- Job: hold the upright servo that turns a desktop arm's base. A ball bearing above sets the height of the turning parts, so the servo must be free to follow it by a few tenths of a millimetre while its torque is held.
- Datum: top of the base plate, on the turning axis; +y toward the servo's short end.
- Servo: case 45 x 24 x 30 mm, from y = +10 to -35, front face up at 33 mm. M2 side holes at y = -2 and -26, heights 23.5 and 12.5 mm, both sides. Lead sockets in both sides at y = -12, height 7 mm.
- Plate: M3 threads at x = ±19.5, y = +11 and -35.
- Torque: 2.9 N m at stall.
- Room: 46 mm radius, below the servo's front face, clear of four round towers 40.5 mm out on the diagonals, 9.5 mm across at the plate and 10.5 mm at their tops.
- Indoors; 300 a year.

The seat must be stiff about the axis and soft along it. A rigid foot would push any height error into the servo's output. I hang a pocket on four flat leaves, each 7.5 mm wide, 1.2 mm thick and 14 mm long between root and screw boss. In PA12 (about 1,700 MPa) they give roughly 32 N/mm together, so 0.2 mm of error costs about 6 N. Torque loads them lengthwise: 2.9 N m across 39 mm is 74 N a side.

The underside floats 1 mm above the plate, and only the four bosses touch it. The pocket has 0.2 mm of play a side and 2.5 mm side walls for eight M2 screws. Both walls are open at the sockets.

Sintered nylon suits 300 a year without a tool. It is built with the leaves lying in the layers, so bending does not peel the layers apart.

CAD program (build123d, mm):

```python
"""Servo seat. Holds the J1 servo upright on four leaves: stiff against its torque and soft along its axis, so that the bearing alone sets the height.
z = 0 is the desk, 7 mm below the top of the base plate."""

from collections import namedtuple
from build123d import *

WALL, LEAD_IN, RUN_GAP = 2.5, 0.5, 0.5
SERVO_FIT = 0.2
RIB = 1.6
CLEAR = {2: 2.4, 3: 3.4, 4: 4.5}
HEAD_ROOM = {2: 4.4, 3: 6, 4: 8}
Servo = namedtuple("Servo", "nose tail width depth side_x side_z face_x")
ARM_SERVO = Servo(10, 35, 24, 30, (2, 26), (-9.5, -20.5), (-7, 30))
SOCKET_X = 12
POCKET_W = ARM_SERVO.width / 2 + SERVO_FIT
HOLDER_W = POCKET_W + WALL
PLATE_TOP = 7
J1_FACE, SEAT_SCREW_X, SEAT_SCREW_Y, SEAT_TOP = 40, 19.5, 23, 34
LEAF_W, LEAF_T, LEAF_ROOT, SEAT_FLOAT = 7.5, 1.2, 10, 1  # leaves on which the J1 servo follows the height of the bearing
Y = Vector(0, 1, 0)
Z = Vector(0, 0, 1)
BOTH = (1, -1)
ON, UNDER = (Align.CENTER, Align.CENTER, Align.MIN), (Align.CENTER, Align.CENTER, Align.MAX)
CUT = Mode.SUBTRACT


def facing(at, out, across=None):
    """A place on a face, with z pointing out of it."""
    return Plane(origin=at, x_dir=across, z_dir=out).location


def above(points, z):
    return [Pos(x, y, z) for x, y in points]


def within(frame, places):
    return [frame * place for place in places]


def side_places(servo, y):
    """The M2 holes in both sides of a servo, seen on faces at +-y."""
    return [facing((x, s * y, z), s * Y) for s in BOTH for x in servo.side_x for z in servo.side_z]


def block(xs, ys, zs, mode=Mode.ADD):
    with Locations((sum(xs) / 2, sum(ys) / 2, sum(zs) / 2)):
        Box(abs(xs[1] - xs[0]), abs(ys[1] - ys[0]), abs(zs[1] - zs[0]), mode=mode)


def boss(places, d, height):
    with Locations(*places):
        Cylinder(d / 2, height, align=ON)


def bore(places, d, depth, lead=0):
    with Locations(*places):
        Cylinder(d / 2, depth, align=UNDER, mode=CUT)
        if lead:
            Cone(d / 2, d / 2 + lead, lead, align=UNDER, mode=CUT)


def screw_seat(places, size, grip, headroom=0):
    """A clearance hole under a screw's head, and a counterbore over it."""
    bore(places, CLEAR[size], grip)
    if headroom:
        with Locations(*places):
            Cylinder(HEAD_ROOM[size] / 2, headroom, align=ON, mode=CUT)


J1_SERVO = facing((0, 0, J1_FACE), Z, -Y)
SIDE_SCREWS = side_places(ARM_SERVO, HOLDER_W)
SEAT_SCREWS = [(s * SEAT_SCREW_X, t * SEAT_SCREW_Y - SOCKET_X) for s in BOTH for t in BOTH]

floor, under = J1_FACE - ARM_SERVO.depth, PLATE_TOP + SEAT_FLOAT
ends, reach = (-ARM_SERVO.tail - SERVO_FIT, ARM_SERVO.nose + SERVO_FIT), SEAT_SCREW_X + LEAF_W / 2
with BuildPart() as seat:
    block((-HOLDER_W, HOLDER_W), (ends[0] - RIB, ends[1] + RIB), (under, SEAT_TOP))
    fillet(seat.edges().filter_by(Axis.Z), RIB)
    block((-reach, reach), (-SOCKET_X - LEAF_ROOT / 2, -SOCKET_X + LEAF_ROOT / 2), (under, floor))
    with Locations(*[(s * SEAT_SCREW_X, -SOCKET_X, under) for s in BOTH]):
        Box(LEAF_W, 2 * SEAT_SCREW_Y, LEAF_T, align=ON)
    boss(above(SEAT_SCREWS, PLATE_TOP), LEAF_W + RUN_GAP, floor - PLATE_TOP)
    block((-POCKET_W, POCKET_W), ends, (floor, SEAT_TOP), CUT)
    chamfer(seat.faces().sort_by(Axis.Z)[-1].inner_wires()[0].edges(), LEAD_IN)
    block((-HOLDER_W, HOLDER_W), (-SOCKET_X - 7, -SOCKET_X + 6), (floor, SEAT_TOP), CUT)  # way to both sockets
    screw_seat(within(J1_SERVO, SIDE_SCREWS), 2, WALL)
    screw_seat(above(SEAT_SCREWS, floor), 3, floor - PLATE_TOP)

result = seat.part
```
